A coil spring pushes a headed wire against the control pad of a silicon wafer, and this part passes the force on without conducting. The wafer's face is the datum. The wire's head is 1.0 mm across and 0.25 mm thick, and lies against it. The spring, 1.7 mm in mean diameter, ends 1.6 mm below.

The part slides 0.6 mm in a 2.3 mm bore, once, as the capsule is closed. The wire is 0.4 mm thick and runs through its centre. It is already headed and bent to 1.4 mm centre-line radius, so the part has to be threaded on round the bend. The force is up to 3.8 N and the temperature up to 125 °C. The capsules need 20,000 a year.

The space between head and spring fixes the length at 1.35 mm. The hole is then a compromise. To pass the bend, a straight hole of that length needs at least 0.61 mm: the wire's outer side is at 1.6 mm radius, and its inner side has fallen back to 0.99 mm at the hole's ends. I make it 0.65 mm, which still leaves the 1.0 mm head a seat of 0.45 mm². At 3.8 N that is 8 MPa, little for alumina.

Alumina also insulates, and it does not creep under a spring at 125 °C. The outside is 2.1 mm, so 0.1 mm of play all round takes up the spread of a fired part and prevents jamming.

With no undercut, the shape can be dry pressed and fired without further work. Chamfers of 0.1 mm on the outer edges ease it into the bore.

CAD program (FreeCAD, mm):

```python
"""Plunger. z = 0 is its spring end, 1.6 mm below the wafer's face, and +z points to the wafer.

The names ending in _Z are heights above the capsule's underside and serve only to work out the length.
"""

import FreeCAD as App
import Part
from FreeCAD import Vector

CATHODE_H = 7.8
WASHER_T = 0.5
SILVER_T = 0.1
WAFER_Z = CATHODE_H + WASHER_T + SILVER_T
POCKET_Z = 2.8
WIRE_HEAD_H = 0.25
CUP_FLOOR = 1.9
SPRING_L = 2.1
SPRING_Z = POCKET_Z + CUP_FLOOR
PLUNGER_D, PLUNGER_HOLE = 2.1, 0.65
PLUNGER_Z = SPRING_Z + SPRING_L
PLUNGER_H = WAFER_Z - WIRE_HEAD_H - PLUNGER_Z

plunger = Part.makeCylinder(PLUNGER_D / 2, PLUNGER_H)
rims = [e for e in plunger.Edges if isinstance(e.Curve, Part.Circle)]
plunger = plunger.makeChamfer(0.1, rims)
hole = Part.makeCylinder(PLUNGER_HOLE / 2, PLUNGER_H + 2, Vector(0, 0, -1))
plunger = plunger.cut(hole)

result = plunger
Part.show(result)
```
